For the motor of a geared toy rotor; z = 0 at the motor's front face.

- Motor shaft: 1.0 mm, knurled at its end, 4.3 mm long. A boss 3 mm across stands 0.4 mm high round its root.
- Driven gear: acetal, module 0.3, 38 teeth, 20 degrees, profile shift -0.2, centre 8.0 mm away and up to 0.1 mm out. Its teeth run from z 1.8 to 3.7, and the gear can float up by 0.3 mm.
- Assembly: motor and pinion go up together through a 5.8 mm hole.
- Duty: 1.04 mN m at 41,500 rpm; 2.9 mN m for 0.2 s when the rotor is blocked.
- No lubricant, household dust.
- 400,000 a year.

Two things bound the pinion: the 5.8 mm hole it must pass, and the 1 mm shaft it must grip. Fifteen teeth of module 0.3 suit both. The tips measure 5.3 mm, and between the tooth roots and the bore 1.4 mm of material is left to hold the press fit.

So few teeth would be thin at the foot, so I shift the profile out by 0.2, which thickens them. The load there is 1.04 / 2.25 = 0.46 N at full power and 2.9 / 2.25 = 1.3 N when the rotor is blocked. With all of that at one tooth's tip, its foot, 0.46 mm thick, bears 6 x 1.3 x 0.74 / (1.9 x 0.46²) = 14 MPa, under a third of acetal's yield stress.

The length is 2.9 mm. Pressed flush with the shaft's end, the pinion reaches from z 1.4 to 4.3 and covers the gear's teeth at both ends of its float, clear of the motor's boss.

The gear is acetal too, and plain acetal wears on itself when it runs dry, here at 9.8 m/s. So I mould the pinion in a slip-modified acetal, made for such pairs. The bore is 0.92 mm, 0.08 mm under the shaft, with a lead-in at the foot.

CAD program (FreeCAD, mm):

```python
"""Pinion. Here z = 0 is its foot, which sits 1.4 mm above the motor's front face."""

import math
import FreeCAD as App
import Part
from FreeCAD import Vector

MODULE = 0.3
PINION_TEETH = 15
PROFILE_SHIFT = 0.2
BACKLASH = 0.07
ADDENDUM, DEDENDUM = 1.1, 1.35  # long teeth stay in mesh with the centres 0.1 off either way
MOTOR_SHAFT_D = 1
PINION_L = 2.9
PRESS = 0.08


def steps(start, end, count):
    return [start + (end - start) * k / count for k in range(count + 1)]


def bore(x, y, z0, z1, d):
    return Part.makeCylinder(d / 2, z1 - z0, Vector(x, y, z0))


def lead_in(x, y, z, d, into, size=0.3):
    """The chamfer at the mouth of a hole that runs from z up (+1) or down (-1)."""
    return Part.makeCone(d / 2 + size, d / 2 - 0.1, size + 0.1, Vector(x, y, z), Vector(0, 0, into))


def spline(points):
    curve = Part.BSplineCurve()
    curve.interpolate(points)
    return curve.toShape()


def gear_face(teeth, shift):
    """Involute teeth of 20 degrees, the first one on +x."""
    pitch, pressure = MODULE * teeth / 2, math.radians(20)
    base, tip, root = pitch * math.cos(pressure), pitch + MODULE * (ADDENDUM + shift), pitch - MODULE * (DEDENDUM - shift)
    involute = lambda angle: math.tan(angle) - angle
    at_pitch = (MODULE * (math.pi / 2 + 2 * shift * math.tan(pressure)) - BACKLASH / 2) / (2 * pitch)
    half = lambda r: at_pitch + involute(pressure) - involute(math.acos(min(base / r, 1)))
    polar = lambda r, angle: Vector(r * math.cos(angle), r * math.sin(angle), 0)
    step, edges = 2 * math.pi / teeth, []
    for middle in (k * step for k in range(teeth)):
        up, down = ([polar(r, middle + side * half(r)) for r in steps(root, tip, 3)] for side in (-1, 1))
        edges += [spline(up), Part.Arc(up[-1], polar(tip, middle), down[-1]).toShape(), spline(down[::-1]),
                  Part.Arc(down[0], polar(root, middle + step / 2), polar(root, middle + step - half(root))).toShape()]
    return Part.Face(Part.Wire(edges))


def make_pinion():
    pinion = gear_face(PINION_TEETH, PROFILE_SHIFT).extrude(Vector(0, 0, PINION_L))
    pinion = pinion.cut(bore(0, 0, 0, PINION_L, MOTOR_SHAFT_D - PRESS))
    return pinion.cut(lead_in(0, 0, 0, MOTOR_SHAFT_D - PRESS, 1, 0.2))


result = make_pinion()
Part.show(result)
```
